A mains cord and a video cable, each up to 7 mm thick, run under the lower link of a monitor arm. Design the cover that holds them there. The user pulls it off without tools to change a cable and pushes it back on.

Datum: the link's flat underside, with x from its rear pivot. The floor of the link is 2.5 mm thick and has four slots through it, at x = 76 and 142 mm. Each is 9 mm long in x and runs from 7 to 10 mm off the middle, on both sides. Above the floor there is room for 6 mm of hook.

A rounded keel on the middle of the underside stands 6 mm proud at x = 57 mm and fades out by about x = 86 mm. Behind x = 57 mm it is split by a slot 12 mm wide for the gas spring's rod. The cables pass on either side of it. The underside is flat from x = 20 to 214 mm, with a window 17 mm wide in its middle from x = 86 to 126 mm. The gas spring's tube moves in this window and dips up to 0.4 mm below the underside. Indoor use; 30,000 a year.

Snaps that open many times want a tough plastic, so the cover is an ABS moulding, a trough with walls of 1.5 mm. It runs from x = 50 to 167 mm, with slanted, open ends for the cables.

The keel sets the depth. At 13 mm deep and 31 mm wide, the trough leaves a way of more than 7.5 mm on each side of it. Further on, the cables lie side by side in the 14.8 mm between the hooks. Under the window the gas spring's tube leaves 11 mm above the trough's floor, so cables of 7 mm lie 4 mm clear of it.

Four hooks, 8 mm wide and 1.6 mm thick, rise from the floor through the slots. Their full height makes them springy. Each ends in a barb of 0.8 mm that catches above the 2.5 mm floor. The barbs are ramped on both faces, so a firm pull releases them as a push seats them. A window in the trough under each barb lets the mould reach its lower face, so no slides are needed.

The model, in OpenSCAD:

```openscad
// Upper cover. A cable trough. Its barbs are ramped both ways, so that it pulls off to take the cables; z = 0 where it meets the lower link.

$fn = 96;
eps = 0.01;

WEB = 2.5;
// a mains cord and a video cable pass beside the keel
COVER_FROM = 50;
COVER_TO = 167;
COVER_H = 13;
COVER_HALF = 15.5;
COVER_T = 1.5;
HOOK_X = [76, 142];
HOOK_Y = 9;
HOOK_W = 8;
HOOK_T = 1.6;
BARB = 0.8;
HOOK_CATCH = WEB - 0.05;

floor_z = COVER_T - COVER_H;
inner = HOOK_Y - HOOK_T / 2;
outer = HOOK_Y + HOOK_T / 2;

// A symmetric outline from its right half.
function both(half) = concat(
    half,
    [for (i = [len(half) - 1 : -1 : 0]) [-half[i][0], half[i][1]]]
);

// The arc of radius r between a level bottom and the wall that rises from corner to top.
function bottom_fillet(corner, top, r) =
    let (
        lean = atan2(top[0] - corner[0], top[1] - corner[1]),
        centre = corner + [-r * tan(45 - lean / 2), r],
        steps = $fn / 4
    )
    [for (i = [0 : steps])
        let (a = -90 + (90 - lean) * i / steps)
        centre + r * [cos(a), sin(a)]];

// Extrudes a (y, z) outline along x.
module along_x(length, center = false) {
    rotate([90, 0, 90])
        linear_extrude(height = length, center = center)
            children();
}

// A block on z = 0 whose four sides lean inwards by the angle taper.
module tapered_block(size, height, taper) {
    inset = 2 * height * tan(taper);
    linear_extrude(height = height, scale = [1 - inset / size[0], 1 - inset / size[1]])
        square(size, center = true);
}

// Repeats a part made at x = 0 for all four hooks.
module at_hooks() {
    for (x = HOOK_X, side = [0, 1])
        translate([x, 0, 0])
            mirror([0, side, 0])
                children();
}

// Under the hooks' barbs
module cover_windows() {
    y = outer;
    at_hooks()
        intersection() {
            along_x(2 * HOOK_W, center = true)
                polygon([
                    [y - 0.8, -COVER_H],
                    [y - 0.8, -COVER_H - eps],
                    [y + 1.9, -COVER_H - eps],
                    [y + 1.9, -COVER_H],
                    [y + 1.1, HOOK_CATCH + BARB],
                    [y + BARB, HOOK_CATCH + BARB],
                    [y, HOOK_CATCH],
                    [y - 0.7, floor_z]
                ]);
            translate([0, y, -COVER_H - eps])
                tapered_block([HOOK_W + 1.3, 10], 20, 3);
        }
}

module trough_room() {
    corner = [COVER_HALF - 2.1 - COVER_T, floor_z];
    top = [COVER_HALF - COVER_T, 0];
    along_x(200)
        polygon(both(concat(
            bottom_fillet(corner, top, 0.8),
            [top, top + [0, eps]]
        )));
}

module ends() {
    rotate([90, 0, 0])
        linear_extrude(height = 40, center = true)
            polygon([
                [COVER_FROM, 0],
                [COVER_FROM + 7, -COVER_H],
                [COVER_TO - 7, -COVER_H],
                [COVER_TO, 0]
            ]);
}

module cover() {
    corner = [COVER_HALF - 2.5, -COVER_H];
    shoulder = [COVER_HALF - 0.05, -1.2];
    difference() {
        intersection() {
            along_x(200)
                polygon(both(concat(
                    bottom_fillet(corner, shoulder, 2),
                    [shoulder, [COVER_HALF, 0]]
                )));
            ends();
        }
        trough_room();
        cover_windows();
    }
}

// Its foot sinks into the floor by eps.
module hook() {
    intersection() {
        along_x(2 * HOOK_W, center = true)
            polygon([
                [inner - 0.8, floor_z],
                [inner - 0.8, floor_z - eps],
                [outer - 0.7 - eps, floor_z - eps],
                [outer - 0.7, floor_z],
                [outer, HOOK_CATCH],
                [outer + BARB, HOOK_CATCH + BARB],
                [outer + BARB - 0.05, HOOK_CATCH + BARB + 0.3],
                [outer - 0.3, HOOK_CATCH + 3.2],
                [inner + 0.2, HOOK_CATCH + 3.2]
            ]);
        translate([0, HOOK_Y, floor_z - eps])
            tapered_block([HOOK_W, 8], 20, 1);
    }
}

union() {
    cover();
    at_hooks() hook();
}
```
